Pupils screw their own electronic modules on top of a classroom quadcopter, again and again. Four of these supports per craft hold the module clear of the plastic lid.

Each goes into a hole of 3.15 mm in the lid, 3.6 mm deep, in a boss of 5.8 mm outside diameter. The module's M2 screw comes from above. Solder joints under the module need at least 2 mm of air over the lid.

A 10 g module pulls with 3 N in a crash, so 0.75 N each. An overtightened screw is the harder case: the support must neither turn nor lift. We use 12,000 a year.

Repeated screwing by beginners would soon strip a thread in plastic, so the thread is metal: M2 right through, 6 mm long. Free-cutting brass C360 turns quickly from bar, and a thin nickel coat keeps it bright.

The head is 4 mm across and 2.4 mm high, which gives the 2 mm of air with some to spare. It also sets the depth, since the shank is pressed in until the head meets the lid.

The shank is 3.6 mm long and knurled to 3.4 mm over its crests. In the 3.15 mm hole the crests bite and resist turning. Small chamfers start the shank in the hole and clear the head's edge. One chucking does it all, head outward, so the module's seat is a faced end.

CAD program (CadQuery, mm):

```python
"""Standoff. M2 through, with a knurled head; the knurled shank is pressed into the canopy up to the head."""

import cadquery as cq

STANDOFF_D = 4
STANDOFF_H = 2.4
STANDOFF_THREAD = 2
STANDOFF_CHAMFER = 0.2
STANDOFF_SHANK = 3.2
STANDOFF_GRIP = 3.6

# both knurls are drawn smooth at their mean diameters; the shank's is 3.4 over its crests in a 3.15 seat
head, shank, bore, edge = STANDOFF_D / 2, STANDOFF_SHANK / 2, STANDOFF_THREAD / 2, STANDOFF_CHAMFER
result = (
    cq.Workplane("XZ")
    .polyline([(bore, -STANDOFF_GRIP), (shank - edge, -STANDOFF_GRIP), (shank, edge - STANDOFF_GRIP), (shank, 0), (head, 0),
               (head, STANDOFF_H - edge), (head - edge, STANDOFF_H), (bore, STANDOFF_H)])
    .close()
    .revolve(360, (0, 0, 0), (0, 1, 0))
)
```
